- Ends the upward stroke of a hinged arm at 20 degrees. One stay works on each side of the arm.
- Datum: the fixed pivot, a stainless shoulder screw 7 mm thick with 3.4 mm between its faces.
- An equal screw on the arm lies 41 mm behind the datum at rest, at the same height.
- The arm's hinge lies 193 mm behind the datum and 5 mm below it.
- An air bellows turns the arm with 360 N m; at the end of the stroke the two stays hold all of it.
- The arm must move freely between its ends, and fall back by its own weight.
- Wet, gritty, no lubrication.
- 40 a year.

At 20 degrees the arm's screw has moved to 73.2 mm from the fixed one. A flat link with a slot that ends there is the whole stop: it pulls only at the top and slides idle before that.

The slot begins 2 mm short of the rest position, so the arm settles on its own seat and not on the stay. Hole and slot are 7.3 mm wide for the 7 mm shoulders.

In the end position the stays pull 140 mm from the hinge: 360 / 0.14 = 2.6 kN, 1.3 kN each. Beside the slot two strips of 2.85 x 3 mm remain, which gives 75 MPa. Phosphor bronze carries that, and it doesn't gall on dry stainless screws as a stainless link might. The outline is flat, 13 mm wide and 3 mm thick, so it is laser-cut from sheet and needs no tool.

The model, in build123d:

```python
"""Brace stay. It swings on the fixed screw, at the origin; the arm's pin comes to the end of its slot at the top of the stroke.
The constants in Y and Z are places on the whole machine, Y to the rear and Z up; only their differences count here."""

from build123d import *

BRACE_Y = 494
BRACE_Z = 278
BRACE_RANGE = 20
STAY_Y, STAY_PIN_Y, STAY_Z, STAY_W, STAY_T, STAY_PIN, STAY_PLAY = 301, 342, 283, 13, 3, 7, 0.3  # the stays that end the brace's stroke
CUT = Mode.SUBTRACT


def stay_reach(angle):
    """From a stay's pivot to the arm's pin, with the brace lifted by that angle."""
    pin = Vector(STAY_PIN_Y - BRACE_Y, STAY_Z - BRACE_Z).rotate(Axis.Z, -angle)
    return (pin - Vector(STAY_Y - BRACE_Y, STAY_Z - BRACE_Z)).length


near, far = stay_reach(0) - 2, stay_reach(BRACE_RANGE) - STAY_PLAY / 2
with BuildPart() as stay:
    with BuildSketch():
        with Locations((far / 2 + 1, 0)):
            SlotCenterToCenter(far + 2, STAY_W)
        with Locations(((near + far) / 2, 0)):
            SlotCenterToCenter(far - near, STAY_PIN + STAY_PLAY, mode=CUT)
        Circle((STAY_PIN + STAY_PLAY) / 2, mode=CUT)
    extrude(amount=STAY_T)

result = stay.part
```
